- Holds a twin glue cartridge under an air cylinder and closes the cylinder's lower end. 300 a year.
- Datum: the common axis and the underside of the cartridge's flange.
- Cartridge: flange 27 × 43 × 3 mm with corners of 10 mm radius, long side front to back; two 21.6 mm barrels on 21 mm centres. It goes in from the front by hand and must sit centred.
- Cylinder barrel: 40 mm outside, seated 19 mm up. Its mouth is bored 36.9 mm across and 2.2 mm deep, and an O-ring, 34 × 1.5 mm, seals there; above this lies an internal M36 × 1 thread 4.8 mm long.
- Two 6 mm plungers pass through on the barrels' axes, each with a 6 × 1.5 mm O-ring. Their pads, 18.4 mm across, rest 4 to 9 mm up.
- The piston stops 26 mm up; a 28 mm boss reaches 3 mm below it.
- Return air comes by an M5 elbow from the right rear. A flat plate stands 26 mm behind the axis.
- Loads: 7 bar above, 560 N down on the flange.

Seat, thread and cup must share one axis, so the body is turned from 6061 bar, 47 mm across, which leaves 2.5 mm to the plate. The rest is milled, then anodised.

The cartridge slides into a T-slot: 22 mm wide for the barrels, 27.4 × 3.2 mm for the flange. A 90° lead-in guides it. Two ledges, 19 mm thick, carry the flange; 560 N on at least 115 mm² is at most 5 MPa, which a plastic flange stands. An M4 hole in the right side takes a pointed thumb screw, which enters the waist between the barrels and centres them.

Above the pads' room, 13 mm of metal hold the 6.2 mm plunger bores and their seal grooves. A 30 mm cup, 3.5 mm deep, takes the piston's boss with 0.5 mm to spare. Return air enters at 45° and rises through a 3 mm hole into this cup.

The part in build123d (millimetres):

```python
"""Cartridge holder. The cartridge slides in from the front; the ledges under its flange take the thrust. Above, it closes the barrel.

Origin: the axis, at the holder's lower face, 19 mm below the brief's datum; x points right, y to the rear, z up.
"""

import math
from collections import namedtuple
from build123d import *

G18 = 9.728  # pipe thread G1/8
PITCH = {3: 0.5, 4: 0.7, 5: 0.8, 6: 1, 8: 1.25, G18: 0.907}
DRILL_POINT, LEAD_IN = 140, 0.4
WAYS = {"+X": (1, 0, 0), "-X": (-1, 0, 0), "+Y": (0, 1, 0), "-Y": (0, -1, 0), "+Z": (0, 0, 1), "-Z": (0, 0, -1)}
Holes = namedtuple("Holes", "face level points d depth blind reamed tap counterbore countersink", defaults=(False, False, None, None, None))


def tapped(face, level, points, m, depth, through=False, pitch=None, drilled=None, spot_face=None):
    pitch = pitch or PITCH[m]
    drilled = drilled or (depth if through else depth + 2.5 * pitch)
    return Holes(face, level, points, round(m - pitch + 0.01, 1), drilled, not through, tap=(m, pitch, depth), counterbore=spot_face)


def spots(face, level, points):
    """A place for each point of a face, with z out of that face."""
    k = "XYZ".index(face[1])
    return [Plane((*p[:k], level, *p[k:]), x_dir=WAYS["+Y" if k == 0 else "+X"], z_dir=WAYS[face]).location for p in points]


BARREL_D = 40
BARREL_Z = 38
CAP_D = 47
HOLDER_THREAD, HOLDER_TOP, HOLDER_FLOOR = 36, 45, 41.5
HOLDER_OUT = [(CAP_D - 1, 0), (CAP_D, 0.5), (CAP_D, 26), (BARREL_D, BARREL_Z), (HOLDER_THREAD, BARREL_Z), (HOLDER_THREAD, HOLDER_TOP - 0.8), (HOLDER_THREAD - 1.6, HOLDER_TOP)]
HOLDER_IN = [(30, HOLDER_FLOOR), (30, HOLDER_TOP - 0.3), (30.6, HOLDER_TOP)]
HOLDER_RELIEF = (34.4, BARREL_Z, BARREL_Z + 2)  # takes the barrel's O-ring
TWIN = 21
TUBE_D = 21.6
TWINS = [(0, -TWIN / 2), (0, TWIN / 2)]
CARTRIDGE_FLANGE, FLANGE_R, LEDGE, FLANGE_T, CARTRIDGE_PLAY = (27, 43), 10, 19, 3, 0.2
FUNNEL_YZ, FUNNEL_DEPTH = (-18, LEDGE + (FLANGE_T + CARTRIDGE_PLAY) / 2), 6  # root of the 90 degree lead-in to the flange's slot
KEEPER_Z = 5.6
KEEPER_M = 4
PAD_D, PAD_T, PAD_Z, PLUNGER_D = 18.4, 5, LEDGE + FLANGE_T + 1, 6
PAD_ROOM_W, PAD_ROOM = PAD_D + 1, PAD_Z + PAD_T + 0.5
PLUNGER_BORE, PLUNGER_GROOVE = PLUNGER_D + 0.2, (8.6, 37, 39)  # O-rings 6 x 1.5
RETURN_Z, RETURN_TURN, RETURN_SEAT = 33.5, 45, 19.5  # return air enters from the right rear
HOLDER_HOLES = dict(plungers=Holes("+Z", HOLDER_FLOOR, TWINS, PLUNGER_BORE, HOLDER_FLOOR - PAD_ROOM),
                    air=Holes("+Z", HOLDER_FLOOR, [(0, 0)], 3, HOLDER_FLOOR - RETURN_Z, blind=True),
                    keeper=tapped("+X", CAP_D / 2, [(0, KEEPER_Z)], KEEPER_M, 13, through=True))
RETURN_HOLES = dict(port=tapped("+X", CAP_D / 2, [(0, RETURN_Z)], 5, 10, drilled=CAP_D / 2, spot_face=(11, CAP_D / 2 - RETURN_SEAT)))


def block(xs, ys, zs, mode=Mode.ADD):
    """A box between two x, two y and two z; a single size lies about 0."""
    spans = [s if isinstance(s, tuple) else (-s / 2, s / 2) for s in (xs, ys, zs)]
    with Locations(tuple((a + b) / 2 for a, b in spans)):
        Box(*(abs(b - a) for a, b in spans), mode=mode)


def rod(d, z0, z1, mode=Mode.ADD):
    with Locations((0, 0, (z0 + z1) / 2)):
        Cylinder(d / 2, abs(z1 - z0), mode=mode)


def outline(points, plane=Plane.XY, radius=0):
    with BuildSketch(plane) as sketch:
        with BuildLine():
            Polyline(*points, close=True)
        make_face()
        if radius:
            fillet(sketch.vertices(), radius)
    return sketch.sketch


def prism(points, axis, start, end, radius=0, mode=Mode.ADD):
    """An outline in the other two coordinates, drawn out along an axis."""
    plane = {"X": Plane.YZ.offset(start), "Y": Plane.XZ.offset(-start), "Z": Plane.XY.offset(start)}[axis]
    extrude(outline(points, plane, radius), end - start, dir=WAYS["+" + axis], mode=mode)


def corners(xs, ys):
    (x0, x1), (y0, y1) = (s if isinstance(s, tuple) else (-s / 2, s / 2) for s in (xs, ys))
    return [(x0, y0), (x1, y0), (x1, y1), (x0, y1)]


def turned(profile, mode=Mode.ADD):
    revolve(outline([(0, profile[0][1]), *((d / 2, z) for d, z in profile), (0, profile[-1][1])], Plane.XZ), Axis.Z, mode=mode)


def groove(d, z0, z1, depth=5):
    revolve(outline(corners((d / 2, d / 2 + depth), (z0, z1)), Plane.XZ), Axis.Z, mode=Mode.SUBTRACT)


def drill(holes):
    for h in holes.values():
        with Locations(*spots(*h[:3])):
            if h.depth:
                rod(h.d, -h.depth, 0, Mode.SUBTRACT)
            if h.blind:
                with Locations((0, 0, -h.depth)):
                    Cone(0, h.d / 2, h.d / 2 / math.tan(math.radians(DRILL_POINT / 2)), align=(Align.CENTER, Align.CENTER, Align.MAX), mode=Mode.SUBTRACT)
            if h.tap:
                rod(h.tap[0], -h.tap[2], 0, Mode.SUBTRACT)
            if h.counterbore:
                rod(h.counterbore[0], -h.counterbore[1], 0, Mode.SUBTRACT)
            if mouth := h.countersink or h.reamed and (h.counterbore or [h.d])[0] + 2 * LEAD_IN:
                Cone(0, mouth / 2, mouth / 2, align=(Align.CENTER, Align.CENTER, Align.MAX), mode=Mode.SUBTRACT)


slot, (y, z) = TUBE_D + 2 * CARTRIDGE_PLAY, FUNNEL_YZ
with BuildPart() as holder:
    turned(HOLDER_OUT)
    turned(HOLDER_IN, Mode.SUBTRACT)
    groove(*HOLDER_RELIEF)
    for width, depth in ((slot, LEDGE), (PAD_ROOM_W, PAD_ROOM)):
        with BuildSketch():
            SlotCenterToCenter(TWIN, width, rotation=90)
        extrude(amount=depth, mode=Mode.SUBTRACT)
    block(slot, (-CAP_D, 0), (0, LEDGE), Mode.SUBTRACT)
    prism(corners(CARTRIDGE_FLANGE[0] + 2 * CARTRIDGE_PLAY, (-CAP_D, CARTRIDGE_FLANGE[1] / 2 + CARTRIDGE_PLAY)), "Z", LEDGE, LEDGE + FLANGE_T + CARTRIDGE_PLAY, FLANGE_R, Mode.SUBTRACT)
    prism([(y, z), (y - FUNNEL_DEPTH, z + FUNNEL_DEPTH), (y - FUNNEL_DEPTH, z - FUNNEL_DEPTH)], "X", -CAP_D / 2, CAP_D / 2, mode=Mode.SUBTRACT)
    drill(HOLDER_HOLES)
    with Locations(*TWINS):
        rod(*PLUNGER_GROOVE, Mode.SUBTRACT)
    with Locations(Rot(0, 0, RETURN_TURN)):
        drill(RETURN_HOLES)

result = holder.part
```
